Two 6002 ball bearings (15 × 32 × 9 mm) carry a belt pulley on a fixed 15 mm axle. Their outer rings are pressed against two shoulders in the pulley's bore, and those shoulders are 20 mm apart. An M6 screw at the axle's end clamps the inner rings in a row, with roughly 9 kN.

Your piece goes on the axle between the two inner rings. If its length does not match the shoulders, the screw's force runs through the balls and ruins the bearings. The inner rings are about 20 mm across at their faces, and the seals beyond that must not be touched. The piece stands still with the axle. One per machine, 60 machines a year.

Length is the only size that matters here. The sleeve is turned and bored from C45 bar, and both ends are faced to the measured span of the pulley's shoulders, nominally 20 mm. The inner rings then stand exactly as far apart as the outer ones, and the clamping force passes through steel.

The outside is 19 mm, just inside the inner rings' faces, so the seals stay clear. The bore is 15.2 mm: it slips over the axle and leaves centring to the bearings.

The remaining ring has an area of 102 mm², and 9 kN on it gives 88 MPa. That is low enough for plain C45 without hardening. It is blackened against rust.

The part in build123d (millimetres):

```python
"""Idler spacer. Faced to the span of the pulley's shoulders, so that the axle's screw does not clamp through the balls."""

from build123d import *

PULLEY_W = 38
IDLER_BEARING = (15, 32, 9)
AXLE_SHOULDER_D = 19
UPRIGHT = (Align.CENTER, Align.CENTER, Align.MIN)
CUT = Mode.SUBTRACT


def level(z):
    return Pos(0, 0, z)


def round_bar(d, z0, z1, on=Pos(), mode=Mode.ADD):
    with Locations(on * level(z0)):
        Cylinder(d / 2, z1 - z0, align=UPRIGHT, mode=mode)


SPACER_BORE, SPACER_L = IDLER_BEARING[0] + 0.2, PULLEY_W - 2 * IDLER_BEARING[2]
bore = SPACER_BORE
outside = AXLE_SHOULDER_D
width = SPACER_L

with BuildPart() as part:
    round_bar(outside, 0, width)
    round_bar(bore, 0, width, mode=CUT)

result = part.part
```
